- Carries a robot's turntable and its load on three lead-screw nuts, and rises 80 mm. Datum: the table's axis; angles from +x, seen from above.
- On top: the bearing's seat, 160 mm across, with a 100 mm spigot and twelve M8 on 139 mm.
- Below, at radius 160 and 90, 210 and 330°: nut carriers with 36 mm spigots and four M6 on 50 mm. Each must shift 0.5 mm and turn 8° either way before clamping.
- Below, at radius 150 and 0, 120 and 240°: 25 mm guide shafts, M10 in their ends.
- At radius 160 and 40°: a 70 mm square gearbox hangs through; its mounting plate takes four M6, 49 mm to either side of the gearbox's centre, two of them 6 mm inward of it and two 22 mm outward.
- A fixed motor passes at x = -10 to 68, y = -150 and beyond.
- Also an M12 switch (radius 131, 180°) and, below, a cable guide on two M5 (radius 101, 114 and 136°).
- Worst nut: 11.1 kN.
- A drum, 457 mm inside, turns round it.

The plate bends between the bearing's seat, 80 mm from the axis, and a nut at 160 mm. At 11.1 kN that is 888 N m. Between the two motor openings about 225 mm of width remains, and at 14.5 mm thickness the stress is 113 MPa. S235 takes that, and bends a third as much as aluminium would.

A disc of 222 mm radius clears the drum by 6.5 mm. It is laser-cut with a 78 mm square window for the gearbox and a notch for the fixed motor. Both faces are ground, because the bearing's seat needs a flat face. The seats are then bored in one set-up, so that their spacing holds.

The guide shafts sit in close 25 mm pockets, 4 mm deep, and fix the plate sideways. The nut carriers must not fight them, so their bores are 37 mm for 36 mm spigots. Their screws pass through arc slots, 7 mm wide, with 8 degrees of turn either way. Zinc plating keeps rust off.

The part in CadQuery (millimetres):

```python
"""Lift plate."""

import math
import cadquery as cq

CLEARANCE = {3: 3.4, 4: 4.5, 5: 5.5, 6: 6.6, 8: 9, 10: 11}  # ISO 273 medium
PLATE_T = 14.5
SCREW_R = 160
SCREW_ANGLES = (90, 210, 330)
LIFT_PLATE_R = 222
CARRIER_PILOT = 36
CARRIER_BOLTS = 50
CARRIER_ANGLES = (60, 120, 240, 300)
CARRIER_FLOAT, CARRIER_TURN = 0.5, 8  # each nut finds its screw's axis, and is turned in slots, up to 8 degrees each way, until it bears
CARRIER_SEAT, CARRIER_SLOT = CARRIER_PILOT + 2 * CARRIER_FLOAT, 6 + 2 * CARRIER_FLOAT
GUIDE_R = 150
GUIDE_ANGLES = (0, 120, 240)
GUIDE_D = 25
GUIDE_SINK = 4
GUIDE_SEAT = GUIDE_D + 0.02
LIFT_MOTOR = (38, -180)
TABLE_GEARBOX_SIZE = 70
SENSOR_D = 12
SENSOR_HOLE = SENSOR_D + 0.5
CLAMP = (88, 10, 15)
CLAMP_ANGLE = -55
LOOP_R = 68
LOOP_FOOT = [(21, -20), (21, 20)]
RING_INNER = 139
RING_BOLTS = 12
SEAT_PILOT = 100
MODULE = 2
GEAR_TEETH = 140
PINION_TEETH = 20
FLAG_R = 131
PINION_R, PINION_ANGLE = MODULE * (GEAR_TEETH + PINION_TEETH) / 2, 40
MOTOR_PLATE_HOLES = [(x, y) for x in (-6, 22) for y in (-49, 49)]


def polar(r, angle):
    return r * math.cos(math.radians(angle)), r * math.sin(math.radians(angle))


def circle_of(d, angles):
    return [polar(d / 2, a) for a in angles]


def moved_to(r, angle, points):
    """Points given about a place at radius r, turned with it to the angle."""
    c, s = polar(1, angle)
    return [((r + x) * c - y * s, (r + x) * s + y * c) for x, y in points]


def through(body, points, d):
    """Holes along z, right through the plate."""
    return body.pushPoints(points).circle(d / 2).cutBlind(PLATE_T)


def rounded_block(length, width, radius):
    return (
        cq.Workplane("XY")
        .box(length, width, PLATE_T, centered=(True, True, False))
        .edges("|Z")
        .fillet(radius)
    )


def arc_slot(r, width, turn):
    """A slot along an arc about the origin, turn degrees to each side of +x."""
    inner, outer = r - width / 2, r + width / 2
    (end_x, end_y), (out_x, out_y) = polar(r, turn), polar(width / 2, turn + 90)
    tip_x, tip_y = end_x + out_x, end_y + out_y
    return (
        cq.Workplane("XY")
        .moveTo(*polar(outer, -turn))
        .threePointArc((outer, 0), polar(outer, turn))
        .threePointArc((tip_x, tip_y), polar(inner, turn))
        .threePointArc((inner, 0), polar(inner, -turn))
        .threePointArc((tip_x, -tip_y), polar(outer, -turn))
        .close()
        .extrude(PLATE_T)
    )


RING_ANGLES = range(0, 360, 360 // RING_BOLTS)

plate = cq.Workplane("XY").circle(LIFT_PLATE_R).extrude(PLATE_T)

# The way for the table's gearbox
motor_gap = rounded_block(TABLE_GEARBOX_SIZE + 8, TABLE_GEARBOX_SIZE + 8, 8)
plate = plate.cut(
    motor_gap.translate((PINION_R, 0, 0)).rotate((0, 0, 0), (0, 0, 1), PINION_ANGLE)
)

# the lift motor and its plugs stand in this notch
plate = plate.cut(
    rounded_block(92, 98, 10).translate((LIFT_MOTOR[0] - 9, LIFT_MOTOR[1] - 14, 0))
)

# Slots for the nut carriers' bolts
slot = arc_slot(CARRIER_BOLTS / 2, CARRIER_SLOT, CARRIER_TURN)
for screw_angle in SCREW_ANGLES:
    x, y = polar(SCREW_R, screw_angle)
    for angle in CARRIER_ANGLES:
        plate = plate.cut(
            slot.rotate((0, 0, 0), (0, 0, 1), screw_angle + angle).translate((x, y, 0))
        )

plate = through(plate, [(0, 0)], SEAT_PILOT)

# Carrier seats, with a lead-in from below
plate = through(plate, circle_of(2 * SCREW_R, SCREW_ANGLES), CARRIER_SEAT)
plate = (
    plate.faces("<Z")
    .edges("%CIRCLE")
    .filter(lambda e: abs(e.radius() - CARRIER_SEAT / 2) < 0.01)
    .chamfer(0.5)
)

# Guide seats, sunk from below
guides = circle_of(2 * GUIDE_R, GUIDE_ANGLES)
plate = through(plate, guides, CLEARANCE[10])
plate = plate.pushPoints(guides).circle(GUIDE_SEAT / 2).cutBlind(GUIDE_SINK)

plate = through(plate, circle_of(RING_INNER, RING_ANGLES), CLEARANCE[8])
plate = through(plate, moved_to(PINION_R, PINION_ANGLE, MOTOR_PLATE_HOLES), 6)
plate = through(plate, moved_to(LOOP_R + CLAMP[1], CLAMP_ANGLE + 180, LOOP_FOOT), 5)
plate = through(plate, [polar(FLAG_R, 180)], SENSOR_HOLE)

result = plate
```
